This is the tube and backbone of a rodless air cylinder with 500 mm stroke. Sizes are from the bore axis, slot side down.

The piston is 139 mm long over its bumpers, runs in a 25 H9 bore and drives through the slot with a 3.6 mm neck, led by 4.3 mm fins. A flexible band, 10.5 mm wide with 5.2 mm beads, seals the slot from inside. A 10 x 0.15 mm steel strip covers it, held by two 1.5 mm square magnet strips. Each end takes a cap with a 5.5 mm nose, four M5 screws reaching 14.5 mm in, on a 32.5 mm square centred 2 mm up, and a 4 mm dowel. Air for the far end must pass along the barrel. On the left, centred 2 mm up, sits a rail with a 19.6 mm foot, its M4 screws held by a 10 x 3 mm steel strip. On the right go 5 mm drop-in switches. On top go slot 5 nuts and mid supports.

Pressure is 8 bar; the rail may see 3,000 N. We need 3,000 a year, light and cheap.

Nearly everything asked for runs the full length, so I extrude it in 6063-T6: bore, 4.2 mm screw cores, 5 mm air duct, rail groove and switch slots come in one section. The length is 500 + 139 + 2 x 5.5 = 650 mm.

An open slot would let the section wander in the die. A 2 mm web keeps it closed until the 4.5 mm slot is milled. The metal springs then, so the bore is sized afterwards. The slot clears the fins by 0.1 mm a side and the neck by 0.45 mm.

The band lies in a 90° vee, which its lips can follow when pressure spreads the slot, and its beads snap behind ridges 4.7 mm apart. The cover strip has a bed 0.4 mm deep with grooves for the magnets.

A 0.8 mm high edge beside the rail's foot aligns it and takes side load toward the slot. The screw cores are tapped 17 mm deep, and a lead-in at each end of the bore protects the nose's O-ring. The barrel is anodised.

The model, in CadQuery:

```python
"""Barrel."""

from math import radians, tan
import cadquery as cq

BORE = 25
BARREL_L = 650
WIDTH = 45
MID_Y = 2  # the middle of the cap screws and the rail lies this far above the bore's axis
TOP_Y = MID_Y + WIDTH / 2
SIDE_X = WIDTH / 2
SCREW_SQUARE = 32.5
SCREW_SPOTS = [(i * SCREW_SQUARE / 2, MID_Y + j * SCREW_SQUARE / 2) for i, j in ((-1, 1), (1, 1), (1, -1), (-1, -1))]
SLOT_FACE_Y = -21
BARREL_CORNER = 3
BARREL_BEVEL = (4, 6)
BORE_LEAD = 0.5  # lead-in for the nose's O-ring
SEAT_APEX_Y = -16.7  # the band's seat is a 90 degree vee that runs out into the bore
SLOT_W, SLOT_GRIP, SLOT_RIDGE_Y = 5.4, 4.7, -14.7  # the band's beads snap behind two ridges
LAND_W, LAND_Y = 4.5, -18.6  # the milled land in which the piston's fins run
RECESS_W, RECESS_DEPTH = 10.4, 0.4  # bed of the cover strip
HOLD_X = 4.1
HOLD_SIZE = 1.5
HOLD_PLAY = 0.1
T_OPEN, T_LIP, T_WIDE, T_DEEP, T_FLOOR = 5.4, 1.8, 11.5, 6.3, 6.4  # profile groove, slot 5
NUT_OPEN, NUT_LIP, NUT_WIDE, NUT_DEEP = 4.6, 2, 10.6, 5.5  # groove of the rail's nut strip
SUPPORT_X, SUPPORT_W, SUPPORT_DEEP = 18, 2.6, 1.6  # grooves for mid supports
SENSOR_PITCH, SENSOR_OPEN, SENSOR_WIDE, SENSOR_LIP, SENSOR_DEEP = 12, 5.2, 6.6, 1.4, 5.4  # for 5 mm drop-in proximity switches: the caps close the slots' ends
EDGE_W, EDGE_H = 1.5, 0.8  # the rail's reference edge
DUCT, DUCT_D = (-13.5, 10.7), 5  # feeds the far chamber
BARREL_THREAD, BARREL_CORE, BARREL_TAP_L = 5, 4.2, 17
DOWEL = (-10.5, -17)
DOWEL_D = 4
DOWEL_IN = 7
STRIP_Y = SLOT_FACE_Y + RECESS_DEPTH
RAIL_FOOT_W = 19.6
DRILL_POINT = 140


def outline(corners):
    """A bar as long as the barrel, its section a polygon through (x, y) or (x, y, corner radius)."""
    points = [cq.Vector(c[0], c[1], -BARREL_L / 2) for c in corners]
    face = cq.Face.makeFromWires(cq.Wire.makePolygon(points, close=True))
    for x, y, radius in (c for c in corners if len(c) > 2):
        corner = cq.Vector(x, y, -BARREL_L / 2)
        vertex = min(face.Vertices(), key=lambda v: (v.Center() - corner).Length)
        face = face.fillet2D(radius, [vertex])
    return cq.Workplane(obj=cq.Solid.extrudeLinear(face, cq.Vector(0, 0, BARREL_L)))


def both_sides(half):
    """The corners of an outline that is symmetric about x = 0, from those on the right."""
    return half + [(-x, *rest) for x, *rest in reversed(half)]


def t_groove(opening, lip, width, depth, floor, mouth=0.4):
    """Corners of a T-groove that goes down from y = 0."""
    return both_sides([(opening / 2 + mouth, 1), (opening / 2 + mouth, 0), (opening / 2, -mouth), (opening / 2, -lip, 0.3),
                       (width / 2, -lip, 0.5), (width / 2, -lip - 1.6, 1), (floor / 2, -depth, 0.8)])


def barrel_profile():
    """The extrusion, with the web still closing the slot."""
    end = cq.Workplane("XY", origin=(0, 0, -BARREL_L / 2))
    body = outline(both_sides([(SIDE_X - BARREL_BEVEL[0], SLOT_FACE_Y, 1.5), (SIDE_X, SLOT_FACE_Y + BARREL_BEVEL[1], 1.5),
                               (SIDE_X, TOP_Y, BARREL_CORNER)]))
    edge_y = MID_Y - RAIL_FOOT_W / 2
    body = body.union(outline([(-SIDE_X + 1, edge_y), (-SIDE_X - EDGE_H, edge_y, 0.3), (-SIDE_X - EDGE_H, edge_y - EDGE_W, 0.3),
                               (-SIDE_X + 1, edge_y - EDGE_W - EDGE_H - 1)]))
    body = body.cut(end.circle(BORE / 2).extrude(BARREL_L))

    # the band's seat with its ridges, and the strip's bed; a web between them keeps the extrusion closed
    ridge, flare = SLOT_GRIP / 2, (SLOT_W - SLOT_GRIP) / 2
    body = body.cut(outline(both_sides([
        (BORE / 4, 0), (BORE / 4, SEAT_APEX_Y + BORE / 4), (ridge, SEAT_APEX_Y + ridge), (ridge, SLOT_RIDGE_Y),
        (SLOT_W / 2, SLOT_RIDGE_Y - 1.5 * flare), (SLOT_W / 2, LAND_Y + flare), (LAND_W / 2, LAND_Y)])))
    body = body.cut(outline(both_sides([(RECESS_W / 2, STRIP_Y), (RECESS_W / 2, SLOT_FACE_Y - 1)])))
    body = body.cut(
        end.pushPoints([(-HOLD_X, STRIP_Y + HOLD_SIZE / 2), (HOLD_X, STRIP_Y + HOLD_SIZE / 2)])
        .rect(HOLD_SIZE + HOLD_PLAY, HOLD_SIZE)
        .extrude(BARREL_L)
    )

    body = body.cut(outline(t_groove(T_OPEN, T_LIP, T_WIDE, T_DEEP, T_FLOOR)).translate((0, TOP_Y, 0)))
    nut_groove = outline(both_sides([(NUT_OPEN / 2, 1), (NUT_OPEN / 2, -NUT_LIP), (NUT_WIDE / 2, -NUT_LIP, 0.4),
                                     (NUT_WIDE / 2, -NUT_DEEP, 1.2)]))
    body = body.cut(nut_groove.rotate((0, 0, 0), (0, 0, 1), 90).translate((-SIDE_X, MID_Y, 0)))
    support_groove = outline(both_sides([(SUPPORT_W / 2, 1), (SUPPORT_W / 2, -SUPPORT_DEEP, 0.8)]))
    for x in (-SUPPORT_X, SUPPORT_X):
        body = body.cut(support_groove.translate((x, TOP_Y, 0)))
    sensor_groove = outline(both_sides([(SENSOR_OPEN / 2, 1), (SENSOR_OPEN / 2, -SENSOR_LIP), (SENSOR_WIDE / 2, -SENSOR_LIP - 0.4, 0.5),
                                        (SENSOR_WIDE / 2, -SENSOR_DEEP, 1.5)])).rotate((0, 0, 0), (0, 0, 1), -90)
    for i in (-1, 1):
        body = body.cut(sensor_groove.translate((SIDE_X, MID_Y + i * SENSOR_PITCH / 2, 0)))

    body = body.cut(end.pushPoints(SCREW_SPOTS).circle(BARREL_CORE / 2).extrude(BARREL_L))
    return body.cut(end.pushPoints([DUCT]).circle(DUCT_D / 2).extrude(BARREL_L))


# the slot, milled through the web
barrel = barrel_profile().cut(
    cq.Workplane("XY").box(LAND_W, LAND_Y - STRIP_Y + 0.2, BARREL_L).translate((0, (LAND_Y + STRIP_Y) / 2, 0))
)
for way in (1, -1):
    end_z = way * BARREL_L / 2
    inward = cq.Vector(0, 0, -way)
    mouth = cq.Workplane("XY", origin=(0, 0, end_z))
    barrel = barrel.cut(mouth.pushPoints(SCREW_SPOTS).circle(BARREL_THREAD / 2).extrude(-way * BARREL_TAP_L))
    barrel = barrel.cut(
        cq.Workplane(obj=cq.Solid.makeCone(BORE / 2 + BORE_LEAD, BORE / 2 - BORE_LEAD, 2 * BORE_LEAD, cq.Vector(0, 0, end_z), inward))
    )
    dowel_x, dowel_depth = way * DOWEL[0], DOWEL_IN + 1
    barrel = barrel.cut(mouth.pushPoints([(dowel_x, DOWEL[1])]).circle(DOWEL_D / 2).extrude(-way * dowel_depth))
    barrel = barrel.cut(
        cq.Workplane(obj=cq.Solid.makeCone(DOWEL_D / 2, 0, DOWEL_D / 2 / tan(radians(DRILL_POINT / 2)),
                                           cq.Vector(dowel_x, DOWEL[1], end_z - way * dowel_depth), inward))
    )

result = barrel
```
